- Seals the vacuum channels of a suction gripper between a milled plate and its flat lid.
- Datum: the plate's centre. The open channel is 16 mm wide: a spine from -135 to +135 mm in x, crossed at x = -135, 0 and +135 by branches with round ends centred at y = ±85 mm.
- A ledge 8 mm wide runs all round the channel, 2 mm below the plate's top face.
- The lid must come down metal to metal on the plate. Its screws lie outside the ledge.
- Vacuum 0.6 bar, on and off with every carton, about six a minute.
- Air with card dust; room temperature.
- Twelve a year, plus spares. It should go in by hand, without glue.

With the lid seated on metal, the ledge leaves exactly 2 mm for the seal. Closed-cell foam 3 mm thick is then squeezed by a third wherever the lid sits, however hard the screws are tightened.

The gasket is one closed band that follows the whole channel, so there are no joints to leak. Its inner edge matches the 16 mm channel. Its outer edge is 0.3 mm short of the ledge's wall, so it drops in by hand. That leaves a band 7.7 mm wide.

The ledge has a wall on its outer side only. Vacuum pulls the band inward with 0.06 N/mm² x 2 mm = 0.12 N per mm of length, and the grip from the squeeze has to hold that. I would check it over many cycles.

Laser cutting suits the outline and a dozen pieces a year, with no die to pay for.

The model, in CadQuery:

```python
"""Manifold gasket. A band on the ledge round the gallery, so that every screw lies outside it and the lid seats on metal."""

import cadquery as cq

GASKET_T = 3
GASKET_W = 32
GASKET_PLAY = 0.6
CUP_X = 135
CUP_Y = 85
GALLERY_W = 16


def gallery(width):
    """The vacuum gallery's shape: a spine, and a branch to each pair of cups."""
    spine = cq.Workplane("XY").rect(2 * CUP_X, width).extrude(GASKET_T)
    branches = (
        cq.Workplane("XY")
        .rarray(CUP_X, 1, 3, 1)
        .slot2D(2 * CUP_Y + width, width, 90)
        .extrude(GASKET_T)
    )
    return spine.union(branches)


result = gallery(GASKET_W - GASKET_PLAY).cut(gallery(GALLERY_W))
```
